A drone's grip frame swings 90° about a hinge and is locked at each end by a sliding pin. This part, fixed to the body, receives the pin. Datum: hinge axis, x along the beam, z up, in mm. It must fit either side of the drone; the other side's pin and stop are mirrored in x.

- Body face: M4 threads at (±28, 0) and (0, ±41).
- Axle, Ø22.5, turns through the middle.
- Pin: Ø7.96, tip tapered over 2 mm, at (−26, −26) for ceilings and (−26, 26) for walls. At the ceiling setting its tip runs on 7 mm into a hole in the body. At the wall setting it must be unable to go deeper than 3 mm.
- Stop dowel: Ø5, on a 27.5 radius, swinging from 45° to 135°.
- A latch, 4 thick and 19 wide, dips into the plate at (0, −31).
- Room: 5 mm between body and swinging carriage, x ±36.5, below z 50.
- Worst pin load: 2.5 kN along the swing, at the ceiling setting.
- Outdoors, dusty.
- 24 a year.

Every feature is cut from one face, so a flat plate suits: 72 × 94 × 4 mm, routed from phenolic laminate. It weighs about half as much as aluminium and lets the pin slide dry. At 2.5 kN the pin would press with 78 MPa if it bore on its full 8 × 4 mm. The slot is longer than the pin is wide, so the pin touches a narrower band of its side and presses harder there, which needs a test.

The pin slots are 8.05 mm along the swing, 0.09 wider than the pin, so little shake remains. Across it they are 9.2 mm, which forgives errors of radius. The lower slots go through. The upper ones are 3 mm deep, and their 1 mm floor is the stop that the wall setting asks for. Slots on both sides of the centre let one plate serve either hand.

An arc slot, 5.5 mm wide, ends the dowel's swing about 0.1 mm past each setting, so the tapered pin can draw the frame into place. The 24 × 6 mm window clears the latch. Countersunk screws keep the face flush within the 5 mm gap.

CAD program (build123d, mm):

```python
"""Lock plate, drawn flat: y here is the brief's z, and the back, which lies on the body, is at z = 0.
The lower slots take the pin at the ceiling setting. The upper ones, for the wall setting, are blind and stop the pin 3 mm deep."""

import math
from build123d import *

KEEL_HALF = 36
PLATE_H, PLATE_T, PLATE_BORE, PLATE_SCREWS = 94, 4, 30, [(-28, 0), (28, 0), (0, -41), (0, 41)]
PIN = 26
PIN_SLOT, WALL_SEAT, PLATE_WINDOW = (9.2, 8.05), 3, (24, 6)
PEG_R = 27.5
PEG_D = 5
PEG_SLOT = 5.5
OVERTRAVEL = 0.1
LATCH_Z = -31
TILT = 90
CUT = Mode.SUBTRACT
CLEAR = {2: 2.4, 2.5: 2.9, 3: 3.4, 4: 4.5, 5: 5.5}
SINK = {3: 6.8, 4: 9}  # countersinks for ISO 10642

short = math.degrees(((PEG_SLOT - PEG_D) / 2 - OVERTRAVEL) / PEG_R)
with BuildPart() as plate:
    with BuildSketch():
        RectangleRounded(2 * KEEL_HALF, PLATE_H, 6)
        Circle(PLATE_BORE / 2, mode=CUT)
        with PolarLocations(math.hypot(PIN, PIN), 2, 225, 180):  # close along the swing, wide across it
            SlotOverall(*PIN_SLOT, mode=CUT)
        SlotArc(Edge.make_circle(PEG_R, start_angle=90 - TILT / 2 + short, end_angle=90 + TILT / 2 - short), PEG_SLOT, mode=CUT)
        with Locations((0, LATCH_Z)):  # for the latch's back
            RectangleRounded(*PLATE_WINDOW, 2, mode=CUT)
    extrude(amount=PLATE_T)
    with BuildSketch(Plane.XY.offset(PLATE_T)):
        with PolarLocations(math.hypot(PIN, PIN), 2, 45, 180):
            SlotOverall(*PIN_SLOT)
    extrude(amount=-WALL_SEAT, mode=CUT)
    with Locations([(x, y, PLATE_T) for x, y in PLATE_SCREWS]):
        CounterSinkHole(CLEAR[4] / 2, SINK[4] / 2, PLATE_T, 90)

result = plate.part
```
